Under a quadcopter's centre, one plate squeezes the roots of four arms up against the deck. Dimensions are in mm from the frame's centre, x forward, y left.

- The arms' undersides are flush. They run out at 48.7 degrees to x and are about 16 mm wide.
- Eight M3 button-head screws pass up through the plate: four on a 30.5 mm square and four at (±29.4, ±33.4). Heads are 5.7 mm wide, and each screw pulls about 1,000 N.
- The arms' own holes, 3.1 mm wide, locate them; this plate must not fight that.
- In flight each arm's root pushes down with up to 110 N near its inner screw.
- Support the arms out to 50 mm from the centre.
- The screw heads are the craft's feet on damp ground.
- Needed: 500 a year.

Only the arms and the eight screws matter to this plate, so it is little more than four ears joined by a waist. I drill and rout it, with the dust drawn off, from 2.5 mm sheet of T700 carbon fibre in epoxy, with 3K twill faces and 0/90 plies along x. The frame's sections are sized for that sheet. Phenolic laminate won't do for a flying frame: it is several times less stiff, and on damp ground it takes up water and lets the screws slacken.

The ears reach 50 mm from the centre, beyond the outer screws, and support each arm right up to its free length. Between the ears the front and rear edges draw in to x ±24, since nothing there needs support. Two triangular windows in the waist take out more mass.

All eight holes are 3.2 mm. The arms' 3.1 mm holes are tighter, so they set the position and the plate floats to suit. Under each 5.7 mm head the bearing area is 17.5 mm², so 1,000 N presses with 57 MPa, which the sheet carries without washers. The in-flight push of 110 N is about a ninth of one screw's pull, so the joint stays closed.

CAD program (OpenSCAD, mm):

```openscad
// Clamp plate.

$fn = 96;

M3_CLEAR = 3.2;
PLATE_T = 2.5;
ARM_ANGLE = 48.7;
STACK = 30.5;  // flight stack, 30.5 x 30.5 M3
EAR_SCREW_R = 44.5;
CORNER_R = 1;
// Corners are [x, y, radius]
EAR = [[39.3, 32, 1.5], [28, 42.4, 1], [8, 23.2, 4]];
WAIST_WINDOW = [[-5.8, 19.7, CORNER_R], [0, 13.3, CORNER_R], [5.8, 19.7, CORNER_R]];
CLAMP_END = [24, 14.5, 4];

function other_side(corners) =
    [for (i = [len(corners) - 1 : -1 : 0]) [corners[i][0], -corners[i][1], corners[i][2]]];

function other_end(corners) =
    [for (i = [len(corners) - 1 : -1 : 0]) [-corners[i][0], corners[i][1], corners[i][2]]];

function whole(half) = concat(half, other_side(half));

function xy(corner) = [corner[0], corner[1]];
function unit(v) = v / norm(v);

// Points of the arc that rounds corner p between its neighbours a and b
function corner_arc(a, p, b, r) =
    let (
        u = unit(a - p),
        v = unit(b - p),
        half_angle = acos(u * v) / 2,
        centre = p + unit(u + v) * r / sin(half_angle),
        start = p + u * r / tan(half_angle) - centre,
        from = atan2(start[1], start[0]),
        sweep = sign(cross(v, u)) * (180 - 2 * half_angle),
        steps = ceil(abs(sweep) * $fn / 360)
    )
    [for (i = [0 : steps])
        let (t = from + sweep * i / steps)
        centre + r * [cos(t), sin(t)]];

// Straight edges and round corners
module outline(corners) {
    n = len(corners);
    polygon([
        for (i = [0 : n - 1])
            each corner_arc(
                xy(corners[(i + n - 1) % n]),
                xy(corners[i]),
                xy(corners[(i + 1) % n]),
                corners[i][2]
            )
    ]);
}

module stack_screws() {
    for (x = [-1, 1], y = [-1, 1])
        translate([x * STACK / 2, y * STACK / 2])
            circle(d = M3_CLEAR);
}

module ear_screws() {
    for (angle = [ARM_ANGLE, -ARM_ANGLE, 180 - ARM_ANGLE, 180 + ARM_ANGLE])
        rotate(angle)
            translate([EAR_SCREW_R, 0])
                circle(d = M3_CLEAR);
}

quarter = concat([CLAMP_END], EAR);

linear_extrude(PLATE_T)
    difference() {
        outline(whole(concat(quarter, other_end(quarter))));
        outline(WAIST_WINDOW);
        outline(other_side(WAIST_WINDOW));
        stack_screws();
        ear_screws();
    }
```
